The tall cover over the ram comes in a left and a right half, and their tops need tying to the mast inside. Here is where things are.

The mast's front face has two M4 threads, 16 mm apart, level with each other. Take that level and that face as zero. The cover's seam lies 4 mm to the left of the right-hand thread. Each half is held by an M4 screw into a 10 mm spacer, 10 mm either side of the seam. The spacers stand upright, 108 mm in front of the mast, with their feet at 85 mm up.

The cover weighs little, but somebody will steady himself on it: count on 20 N downward at the spacers. The mast rides at 500 mm/s. We make 200 machines a year.

The part joins an upright face to a level one, so an L bent from sheet is enough: 4 mm 5052-H32, cut by laser, bent once at 4 mm inside radius, and anodised.

It is 40 wide and centred on the cover's seam, so both spacers stand symmetrically on it. The upright is 97 high and the arm 120 long, which leaves 12 mm beyond each row of holes.

The spacers screw into M4 threads in the sheet itself. Four millimetres gives more than five turns, so no nuts have to be held inside the closed cover.

The load acts 106 mm from the upright's middle, and the bending is highest where the two 4.5 mm screw holes narrow it: 20 × 106 / 83 mm³ = 26 MPa. The arm dips by about 2 mm, which the plastic halves follow.

CAD program (OpenSCAD, mm):

```openscad
/*
Tower bracket.

The brief's zero, the mast's front face at the level of its two threads, lies here at y = 68, z = 1232.
The cover's seam is at x = 17; the front is toward -y, and z points up.
*/

$fn = 96;

eps = 0.6;
PAD_GAP = 16;
GUIDE_WALL = 12;
COVER_T = 2.5;
COVER_DRAFT = 1.2;
COVER_PLAY = 0.15;
HANGER_W = 40;
SPACER_10 = 10;
RAM_HALF = 40;
GUIDE_IN = RAM_HALF + PAD_GAP;
GUIDE_OUT = GUIDE_IN + GUIDE_WALL;
TOWER_X = 17;
TOWER_TOP = 1330;
TIE_T = 4;
TIE_Y = -40;
TIE_SCREW_X = 10;
TIE_Z = 1232;
TIE_THREAD = 4;
TIE_CLEARANCE = 4.5;

TIE_TOP = TOWER_TOP - COVER_T - COVER_PLAY - TIE_SCREW_X * tan(COVER_DRAFT) - SPACER_10;
TIE_R = 2 * TIE_T;

// Points of the bend at radius r, from angle a to angle b
function bend(r, a, b, steps = $fn / 4) = [
    for (i = [0 : steps])
        let (t = a + (b - a) * i / steps)
            [GUIDE_OUT - TIE_R + r * cos(t), TIE_TOP - TIE_R + r * sin(t)]
];

// The bent strip, drawn in y and z
module tie_profile() {
    polygon(concat(
        [[GUIDE_OUT, TIE_Z - 12]],
        bend(TIE_R, 0, 90),
        [[TIE_Y - 12, TIE_TOP], [TIE_Y - 12, TIE_TOP - TIE_T]],
        bend(TIE_R - TIE_T, 90, 0),
        [[GUIDE_OUT - TIE_T, TIE_Z - 12]]
    ));
}

module tie_holes() {
    for (x = [5, 21])
        translate([x, GUIDE_OUT + eps, TIE_Z])
            rotate([90, 0, 0])
                cylinder(d = TIE_CLEARANCE, h = TIE_T + 2 * eps);
}

module tie_threads() {
    for (s = [-1, 1])
        translate([TOWER_X + s * TIE_SCREW_X, TIE_Y, TIE_TOP - TIE_T - eps])
            cylinder(d = TIE_THREAD, h = TIE_T + 2 * eps);
}

difference() {
    translate([TOWER_X - HANGER_W / 2, 0, 0])
        rotate([90, 0, 90])
            linear_extrude(height = HANGER_W)
                tie_profile();
    tie_holes();
    tie_threads();
}
```
